- Rolls between a sun gear and a fixed ring and pushes a carrier round by its pin.
- Sun: 18 teeth, module 0.6, 20°, shift +0.5. Ring: 108 teeth, shift -0.103. The planet's axis lies 19 mm from theirs.
- Play wanted: 0.010 mm at the sun, 0.015 at the ring.
- It runs on needles 2.5 mm thick and 13 long, in a 16 mm cage, on a 15 mm pin; 0.004 mm of play.
- Washers 23.5 mm across and 0.5 thick lie on each side, in a gap of 17.3 mm between walls.
- Rated load 1,400 N on the pin, about 1,050 MPa on the sun-side flanks; three times the load in a rare emergency. 1,050 rpm on the pin, 2,100 peak.
- Greased for life, up to 90 °C.
- 15,000 a year, three to a gearbox.

1,050 MPa calls for hard, ground flanks over a tough core, so this is 16MnCr5: turned, hobbed with grinding stock, carburised, then ground. Hobbing suits an open outer gear at 15,000 a year.

With 44 teeth, unshifted gears would want 18.6 mm to the sun and 19.2 mm to the ring. A shift of +0.217 makes both meshes run at 19 mm. The teeth are thinned by 0.005 mm as this wheel's share of the play.

The needles run directly in the bore, 20.004 mm, which saves an outer ring and leaves 2.6 mm of steel under the tooth roots, over four modules. The bore is ground while the chuck grips the teeth on their pitch line, so that teeth and raceway share one axis. The 16 mm face leaves 0.3 mm of end play between the washers, which stay inside the roots.

CAD program (build123d, mm):

```python
"""Planet gear."""

import math
from functools import cache
from build123d import *

MODULE, PRESSURE_ANGLE = 0.6, 20
SUN_TEETH = 18
PLANET_TEETH = 44
ORBIT_R, SUN_SHIFT = 19, 0.5  # the sun meshes at 23 degrees with even sliding, the ring at 18
THINNING, RING_THINNING = 0.005, 0.01
ROOT_R, FACE_W = 0.2, 16


def mesh_shift(teeth):
    """The profile shift that a mesh with that sum (inside: difference) of teeth needs to run at ORBIT_R."""
    alpha = math.radians(PRESSURE_ANGLE)
    working = math.acos(MODULE * teeth / 2 * math.cos(alpha) / ORBIT_R)
    return teeth * (math.tan(working) - working - math.tan(alpha) + alpha) / (2 * math.tan(alpha))


PLANET_SHIFT = mesh_shift(SUN_TEETH + PLANET_TEETH) - SUN_SHIFT
PLANET_TIP_D = MODULE * (PLANET_TEETH + 2 + 2 * PLANET_SHIFT)
NEEDLE_CAGE = (15, 20, 16)
NEEDLE_PLAY = 0.004
EDGE = 0.3
PLANET_BORE = NEEDLE_CAGE[1] + NEEDLE_PLAY  # the needles' outer raceway
PLANET_OUTSIDE = [(PLANET_TIP_D, 0, "C", EDGE), (PLANET_TIP_D, FACE_W, "C", EDGE)]
PLANET_INSIDE = [(PLANET_BORE, 0, "C", EDGE), (PLANET_BORE, FACE_W, "C", EDGE)]


def half_section(corners):
    """The closed outline of a turned body, right of its axis."""
    with BuildSketch(Plane.XZ) as section:
        points = [(c[0] / 2, c[1]) for c in corners]
        clockwise = sum(a[0] * b[1] - b[0] * a[1] for a, b in zip(points, points[1:] + points[:1])) < 0
        Polygon(*(points[::-1] if clockwise else points), align=None)
        for d, z, kind, size in (c for c in corners if len(c) == 4):
            corner = section.vertices().sort_by_distance((d / 2, z, 0))[0]
            chamfer(corner, size) if kind == "C" else fillet(corner, size)
    return section.sketch


def polar(radius, angle):
    return radius * math.cos(math.radians(angle)), radius * math.sin(math.radians(angle))


def tooth_gap(teeth, shift, inner=False):
    """One involute tooth gap on +X, of a wheel or (inner) of the ring."""
    alpha, pitch_r = math.radians(PRESSURE_ANGLE), MODULE * teeth / 2
    base_r, way = pitch_r * math.cos(alpha), 1 if inner else -1
    root_r, open_r = pitch_r + MODULE * (shift + 1.25 * way), pitch_r + MODULE * (shift - 1.1 * way)
    width = MODULE * (math.pi / 2 + way * 2 * shift * math.tan(alpha)) + (RING_THINNING if inner else THINNING)

    def flank(r):
        roll = math.acos(base_r / max(r, base_r))
        return polar(r, math.degrees(width / (2 * pitch_r) + way * (math.tan(alpha) - alpha - math.tan(roll) + roll)))

    points = [flank(root_r + (open_r - root_r) * k / 10) for k in range(11)]
    root, mouth = points[0], points[-1]
    with BuildSketch() as gap:
        with BuildLine():
            Spline(*points)
            mirror(about=Plane.XZ)
            ThreePointArc(root, (root_r, 0), (root[0], -root[1]))
            ThreePointArc(mouth, (open_r, 0), (mouth[0], -mouth[1]))
        make_face()
        fillet([v for v in gap.vertices() if abs(v.X - root[0]) < 1e-4], ROOT_R)
    return gap.sketch


@cache
def tooth_gaps(teeth, shift, inner=False):
    """All gaps of a gear that has a tooth on +X."""
    gap = tooth_gap(teeth, shift, inner)
    with BuildSketch() as gaps:
        with PolarLocations(0, teeth, start_angle=180 / teeth):
            add(gap)
    return gaps.sketch


@cache
def make_planet_gear():
    with BuildPart() as planet:
        revolve(half_section(PLANET_OUTSIDE + PLANET_INSIDE[::-1]), Axis.Z)
        extrude(tooth_gaps(PLANET_TEETH, PLANET_SHIFT), FACE_W, dir=(0, 0, 1), mode=Mode.SUBTRACT)
    return planet.part


result = make_planet_gear()
```
